- Connects a tow rope to one end of a camera carriage.
- Datum: the end edge of the 8 mm chassis plate, at its underside; x outward, z up. Tools reach the plate's top.
- Rope eye: 19 mm across, 9.8 mm thick, bored for an M6 bolt. Its centre is at x = 64, z = 1.
- Pull: 1250 N outward, rising and falling with each run.
- The carriage's cover reaches x = 41, its lower edge 2 mm below the plate.
- A fixed block passes 22 mm to one side of the rope's line.
- The eye must come off for rope changes. Outdoor use.
- 24 a year.

The rope eye sits almost level with the plate's underside, so the pull hardly pries at the joint. The cover is in the way, though. The bar therefore drops beneath it as a 10 mm thick arm, 2 mm clear, and rises again 4 mm beyond it into a jaw.

The jaw's slot is 10 mm high for the 9.8 mm eye. Two 10 mm lips hold the bolt at both ends, so it isn't bent as a cantilever. The bolt head is countersunk below.

In the 20 × 10 mm arm, the 10 mm offset gives 38 N/mm² of bending plus 6 N/mm² of tension. The jaw's 6 mm back wall sees less than 80 N/mm² if each lip takes half the pull. The bolt needs a lock nut that is run up only until it touches: drawn tight, it would close the slot's spare 0.2 mm and add some 270 N/mm² in that wall. 7075 leaves a wide margin for repeated loading. Left bare, though, it pits outdoors, and cracks start from the pits. The bar is therefore anodised and sealed all over after machining, about 15 µm thick. The layer can itself cost a third of the fatigue strength: of 7075's 160 N/mm² some 105 are left, while the back wall's stress swings by less than 40 to either side of its mean. It narrows the slot by only 0.015 mm, but the threads' pitch diameter by 0.03 mm, so they are tapped to 6G, which is 0.026 mm wider than the usual 6H.

The side profile is milled with 4.2 mm inner radii. The 14 mm root has three M6 threads, 417 N each.

CAD program (CadQuery, mm):

```python
"""Tow bar. x runs outward from the carriage's middle, y is the height above the ground; the brief's datum is at x = 335, y = 66. The jaw takes the rope's eye. Anodised and sealed all over, 0.015 thick."""

import cadquery as cq

CHASSIS, CHASSIS_Z = (292, 670, 8), 66
TOW_W, TOW_ROOT, TOW_TIP, TOW_PIN, TOW_SCREWS, TOW_Z = 20, 270, 410, 399, (281, 303, 325), (52, 62, 72, 82)
CLEAR = {3: 3.4, 4: 4.5, 5: 5.5, 6: 6.6, 8: 9, 10: 11}


def countersunk(body, places, size, sunk=0):
    """Holes for ISO 10642 screws."""
    return body.pushPoints(places).cskHole(CLEAR[size], 2 * (1.12 * size + sunk), 90)


end, jaw, (low, arm, lip, top) = CHASSIS[1] / 2, TOW_TIP - 30, TOW_Z
bar = (
    cq.Workplane("XY")
    .polyline([(TOW_ROOT, low), (TOW_TIP, low), (TOW_TIP, arm), (jaw + 6, arm), (jaw + 6, lip), (TOW_TIP, lip),
               (TOW_TIP, top), (jaw, top), (jaw, arm), (end + 4, arm), (end, CHASSIS_Z), (TOW_ROOT, CHASSIS_Z)])
    .close()
    .extrude(TOW_W / 2, both=True)
    .edges("|Z")
    .edges(cq.selectors.BoxSelector((end + 3, arm - 1, -1), (jaw + 7, lip + 1, 1)))
    .fillet(4.2)
)
underside = cq.Workplane("XZ", origin=(0, low, 0))
bar = bar.copyWorkplane(underside).pushPoints([(x, 0) for x in TOW_SCREWS]).hole(6)  # M6, tapped 6G before anodising
bar = countersunk(bar.copyWorkplane(underside), [(TOW_PIN, 0)], 6)

result = bar
```
